In a pneumatic gripper, this part joins the piston to two fingers and turns its 6.26 mm stroke into their sideways travel, both ways. Heights are from its piston end, when closed.

- Piston: a 14 mm socket over the first 2.5 mm; an M6 bolt reaches 8 mm in.
- Guide: a 14 mm hole from 13.4 to 21.7, with a lip seal behind it, entered piston end first.
- Fingers, one each side: a T-recess at 45 degrees, 11.6 wide and 3.15 deep, behind lips 3 thick and 5.8 apart. Its pushing face is 10.2 from the axis at height 29. At full stroke the lips hold only 4.1 mm of slope.
- Body: floor at 22, pocket 33 x 11.6 above it. Cover at 35.7.
- Thrust: 1,180 N out, 1,090 N back, sometimes all on one finger, which then pushes sideways just as hard, 10.8 mm beyond the guide.
- Greased sliding, 60 cycles a minute. Quantity: 2,000 a year.

Everything here slides under load, so the cam is one piece of 16MnCr5: turned, ribs milled, carburised, then ground on shank and slopes and blackened.

Each slope carries a rib 11 mm wide and 3 mm thick on a 4 mm web. With one finger taking the return pull, each side of the rib carries 770 N at 2.1 mm from the web. Over 4.1 mm of slope that is about 260 MPa, so the root has a 0.76 mm radius.

The head is a 28 mm disc cut to two flats 11 mm apart. They fit the 11.6 mm pocket and turn the cam true before the ribs reach the fingers. It is 6.7 mm high and clears the cover by 0.44 mm at full stroke.

The shank is 13.94 mm. Its end tapers over 1.2 mm to open the lip seal, and a 13.4 mm neck under the head gives the grinding wheel its run-out. Thrust on one finger, 13 mm off the axis, bends that neck to at most 1,180 × 13 / 236 = 65 MPa.

The model, in CadQuery:

```python
"""Cam. Origin: the end of the shank."""

from math import cos, radians, sin, tan
import cadquery as cq

edge = 0.3  # usual lead-in and edge break
drill_point = 140
ring_z = 3  # the retaining ring behind the piston; this and the other _z places count from the gripper's rear face
rod_d, rod_play = 14, 0.06
wedge_angle = 45  # from the axis
head_d, head_h, head_z, head_top = 28, 6.7, 37.3, 20
rib_w, rib_t, web_w, groove_w, root_r = 11, 3, 4, 3.5, 0.76
rib_lead = 0.5  # lead-in at the foot of each rib
shank_lead_l, shank_lead = 1.2, 0.4  # opens the rod seal
relief_d, relief_w = 13.4, 0.9  # run-out for the grinding wheel
bolt_d = 6
bolt_thread_depth, bolt_core, bolt_core_depth = 10, 5, 12.5
hub_l = 6.5
spigot_depth = 2.5
cap_l = 6
ring_t = 2
cap_z = ring_z + ring_t
piston_z = cap_z + cap_l
cam_z = piston_z + hub_l - spigot_depth
shank_d, shank_l = rod_d - rod_play, head_z - cam_z


def revolved(points):
    """A closed profile of (radius, z), revolved about Z."""
    return cq.Workplane("XZ").polyline(points).close().revolve()


# Head: a chamfered disc with two flats and two slopes
a = radians(wedge_angle)
head_top_z = shank_l + head_h
head_foot = head_top / 2 + head_h * tan(a)
wedge = (
    cq.Workplane("XZ")
    .polyline([(-head_foot, shank_l), (head_foot, shank_l), (head_top / 2, head_top_z), (-head_top / 2, head_top_z)])
    .close()
    .extrude(rib_w / 2, both=True)
)
head = (
    cq.Workplane("XY", origin=(0, 0, shank_l))
    .circle(head_d / 2)
    .extrude(head_h)
    .faces("<Z")
    .chamfer(rib_lead)
    .intersect(wedge)
)

# A chamfered groove in each flat leaves the rib on its web
groove_section = (
    cq.Sketch()
    .rarray(web_w + rib_w / 2, 1, 2, 1)
    .rect(rib_w / 2, groove_w)
    .reset()
    .vertices()
    .fillet(root_r)
    .reset()
    .rarray(rib_w, 1, 2, 1)
    .regularPolygon(groove_w / 2 + edge, 4)
    .reset()
    .clean()
)
groove_depth = rib_t + groove_w / 2  # from the slope to the middle of the groove
groove_plane = cq.Plane(
    origin=(head_top / 2 - groove_depth * cos(a), 0, head_top_z - groove_depth * sin(a)),
    xDir=(0, 1, 0),
    normal=(sin(a), 0, -cos(a)),
)
grooves = cq.Workplane(groove_plane).placeSketch(groove_section).extrude(head_d / 2, both=True)
head = head.cut(grooves).cut(grooves.mirror("YZ"))

# Shank, which is the piston rod
shank = shank_d / 2
rod = revolved([(0, 0), (shank - shank_lead, 0), (shank, shank_lead_l), (shank, shank_l - relief_w),
                (relief_d / 2, shank_l - relief_w), (relief_d / 2, shank_l), (0, shank_l)])

# The room of the countersunk tapped hole
tip = bolt_core / 2 / tan(radians(drill_point / 2))
bolt_tool = revolved([(0, 0), (bolt_d / 2 + edge, 0), (bolt_d / 2, edge), (bolt_d / 2, bolt_thread_depth),
                      (bolt_core / 2, bolt_thread_depth), (bolt_core / 2, bolt_core_depth),
                      (0, bolt_core_depth + tip)])

result = head.union(rod).cut(bolt_tool)
```
